An oil-filled work tank has a valve compartment at its left. Design the upright wall between them. Measure y from the tank's front, heights from its floor.

- It reaches from the front edge to the rear wall at y = 587, and from the floor to a rim at 384.
- A weir box stands against its left face from y = 220 to 470, with 3 mm walls and an open top at 344. Bath oil must enter it freely, at the surface and at the floor.
- A gate in the box sets the oil level, 184 to 334 mm high. Oil leaves over it through a gap 60 mm wide. A drain port of 30 x 40 mm empties the box.
- An inlet duct 20 mm high crosses along the floor at y = 383 to 430.
- Two 8 mm hoses pass at y = 175, height 347, in a grommet of 27 mm bore for a 34 mm hole.
- Outside the box the compartment is dry; seepage there drains back to the reservoir.
- Oil: 0.85 kg/l, up to 50 l/min over the gate.
- Yearly need: 200.

This wall must hold oil back everywhere except at the weir box, where it must let oil through at two heights. It is one flat laser-cut plate of 3 mm S235, 587 x 384 mm, welded in.

Both openings run from y = 245 to 445, which leaves 22 mm of plate inside each wall of the box. The upper window reaches from 157 to 352 mm. Even at the lowest setting 27 mm of oil stands over its edge, so surface oil always reaches the gate.

The notch at the floor is 32 mm high. It clears the duct by 12 mm and leaves about 5,500 mm² open, over four times the drain port, so it does not slow emptying.

The widest dry field is the 220 mm in front of the box. With running oil at 350 mm, its foot sees 2,920 Pa x 0.22² / 8 = 18 N m a metre, or 12 MPa.

The hose hole's lower edge lies 4 mm under the gate's highest setting, and running oil stands higher: 50 l/min needs about 40 mm over the gate. From a setting of about 295 mm up, oil therefore runs through the grommet, whose bore the two hoses don't fill. At the highest setting oil also spills over the box's rim, which holds the bath at about 350 mm, just under the window's upper edge. All of this drains back, but what runs through the grommet is more than seepage: at these settings the wall misses the need for a dry compartment. The grommet must be changed for a closed one that fits the same 34 mm hole and grips the hoses in two 8 mm holes. The spill over the rim comes from the box, and no change to this wall stops it.

CAD program (CadQuery, mm):

```python
"""Tank partition.

y = 0 lies 290 behind the tank's front, and z = 0 is the floor's underside, 3 below the face from which the brief measures heights.
"""

import cadquery as cq

TANK_T = 3
TANK_FRONT = -290
TANK_REAR = 300
TANK_TOP = 390
WALL_TOP = TANK_TOP - TANK_T
WEIR_SPAN = (-70, 180)
FLUSH_Y = -115
FLUSH_Z = TANK_TOP - 40
GROMMET_HOLE = 34
SKIM_SPAN, SKIM_ZS = (WEIR_SPAN[0] + 25, WEIR_SPAN[1] - 25), (160, 355)
SKIM_W = SKIM_SPAN[1] - SKIM_SPAN[0]

wall = cq.Workplane("XY", origin=(-TANK_T, TANK_FRONT, TANK_T)).box(
    TANK_T, TANK_REAR - TANK_T - TANK_FRONT, WALL_TOP - TANK_T, centered=False
)

# the tank drains here, and the inlet duct passes
drain = cq.Workplane("XY", origin=(-TANK_T, SKIM_SPAN[0], TANK_T)).box(
    TANK_T, SKIM_W, 35 - TANK_T, centered=False
)

# the bath's hot top layer leaves here for the level gate
skim = (
    cq.Workplane("XY", origin=(-TANK_T, SKIM_SPAN[0], SKIM_ZS[0]))
    .box(TANK_T, SKIM_W, SKIM_ZS[1] - SKIM_ZS[0], centered=False)
    .edges("|X")
    .fillet(10)
)

grommet = (
    cq.Workplane("YZ", origin=(-TANK_T, FLUSH_Y, FLUSH_Z))
    .circle(GROMMET_HOLE / 2)
    .extrude(TANK_T)
)

result = wall.cut(drain).cut(skim).cut(grommet)
```
